Design the wall between the nose and the cargo space of a small van. It carries the driving electronics and braces the front pillars against sideways sway.

Datum: the van's middle line, sideways places positive to its left, heights from the ground.
- It is welded to the front faces of two 30 mm square pillars. Their centre lines stand 487 mm either side at height 790 and 414 mm at height 1,485.
- Four-foot units, held by M5 screws from the front only (sideways x up):
  - computer, 5.2 kg, centre (0, 1220), feet 264 x 176
  - fuse box, 0.7 kg, centre (200, 930), feet 154 x 76
  - router, 0.45 kg, centre (290, 1220), feet 114 x 66
- A circuit board at (-190, 940) on four M3 standoffs, 130 x 90 apart.
- Braking at 10 m/s².
- Space above ends at 1,490. Below, the front suspension towers reach up to 757. 400 a year.

A flat plate welded to both pillars does both jobs: it holds the units, and it works in shear to keep the hoop square. I cut a trapezium from 2.5 mm S235, 984 wide at height 790 and 840 wide at 1,485. Its edges pass the pillars' centre lines by 5 to 6 mm, so each lands on a flat face with room for a weld.

Screws come from the front only, so the threads must stay in the plate. Twelve 6.4 mm holes take M5 clinch nuts, and four of 4.2 mm take pressed standoffs. The laser cuts them all with the outline.

Braking bends the plate. The computer pushes with 52 N over about 880 mm between pillars, or 11.4 N m. A strip 200 mm high weighs 3.5 kg itself, which adds 3.8 N m. Even if only that strip carried both, the stress would be 73 MPa, and S235 yields at 235. There are no folds or ribs, so the plate may drum; that needs a road test.

The model, in CadQuery:

```python
"""Bulkhead, lying flat: X to the van's left from its middle line, Y up from the ground, Z forward from the pillars' front faces."""

import cadquery as cq

SIDES = (-1, 1)
CHASSIS_BOARD = (140, 100)
HOOP_TOP = 1490
PLATE_T = 2.5
COMPUTER, FUSE_BOX, ROUTER = (280, 200, 80, (0, 1220)), (170, 100, 55, (200, 930)), (130, 90, 35, (290, 1220))
CHASSIS_BOARD_AT = (-190, 940)


def grid(along, across):
    """The four corners of a hole pattern."""
    return [(a * along / 2, b * across / 2) for a in SIDES for b in SIDES]


CLINCH_HOLES = {5: 6.4, 6: 8.7}


def feet(*units):
    """The fixing screws of electric units, on their plate."""
    return [(x + u, y + v) for long, wide, _, (x, y) in units for u, v in grid(long - 16, wide - 24)]


def board_holes(board, at=(0, 0)):
    return [(at[0] + u, at[1] + v) for u, v in grid(board[0] - 10, board[1] - 10)]


BULKHEAD_UNITS = (COMPUTER, FUSE_BOX, ROUTER)

plate = (
    cq.Workplane("XY")
    .polyline([(-492, 790), (492, 790), (420, HOOP_TOP - 5), (-420, HOOP_TOP - 5)])
    .close()
    .extrude(PLATE_T)
    .edges("|Z")
    .fillet(5)
)

result = (
    plate.faces(">Z")
    .workplane(origin=(0, 0, 0))
    .pushPoints(feet(*BULKHEAD_UNITS))
    .hole(CLINCH_HOLES[5])
    .faces(">Z")
    .workplane(origin=(0, 0, 0))
    .pushPoints(board_holes(CHASSIS_BOARD, CHASSIS_BOARD_AT))
    .hole(4.2)
)
```
